The dust bin of a robot vacuum meets the suction duct face to face each time it is pushed in. A seal on the bin must close that joint.
- Bin inlet: 106 x 14 mm, corners of 3 mm, in a flat front face with free space all round.
- Opposite duct opening: it reaches past the inlet by up to 1.4 mm at each side, 1.9 mm above and 1 mm below. Its corners are square, and its sides lean in, from 1.4 mm past the inlet at the bottom to 0.2 mm at the top.
- Gap between the faces: 1.8 to 2.3 mm with the bin home, as both faces are drafted; the bin may back out by another 0.3 mm.
- The bin moves square to the faces and is held by a light thumb latch.
- Suction 1,200 Pa; fine dust.
- One per robot, 150,000 a year.

The widest gap is 2.3 + 0.3 = 2.6 mm. Foam 3 mm thick is still squeezed by 0.4 mm there, and by 1.2 mm at the narrowest place, which a light latch can hold. Solid rubber would need far more force to take up the same spread.

The duct's opening is larger than the inlet, so part of the band faces nothing. A band 4 mm wide leaves 4 - 1.9 = 2.1 mm of foam on solid wall along the top edge. It is worst at the lower corners, where the duct is square and the band is round: the duct's corner lies sqrt(4.4² + 4²) = 5.95 mm from the centre of the 7 mm outer bend, which leaves only about 1 mm. A gasket glued on 1 mm out of place can leak there, so the outer corners should be cut at 3 mm instead of 7 mm; that leaves 2.1 mm or more all round.

The inside matches the inlet at 106 x 14 mm, so no foam stands in the air and gathers hair. Outside it is 114 x 22 mm. Its corners are still drawn at 7 mm, which keeps the band equally wide round the bends but bears too little at the duct's square corners; they must change to 3 mm, as said above. It is die-cut from sheet and glued to the bin; the movement is square to it, so it isn't rubbed off.

The model, in FreeCAD:

```python
"""Inlet gasket."""

import FreeCAD as App
import Part
from FreeCAD import Vector

INLET = (53, 24, 38)


def centred(w, h, t, r):
    block = Part.makeBox(w, h, t, Vector(-w / 2, -h / 2, 0))
    corners = [e for e in block.Edges if e.BoundBox.ZLength > t / 2]
    return block.makeFillet(r, corners)


GASKET_T = 3
INLET_GASKET = (2 * INLET[0], INLET[2] - INLET[1], 4)

wide, high, rim = INLET_GASKET
gasket = centred(wide + 2 * rim, high + 2 * rim, GASKET_T, 3 + rim).cut(centred(wide, high, GASKET_T, 3))

result = gasket
Part.show(result)
```
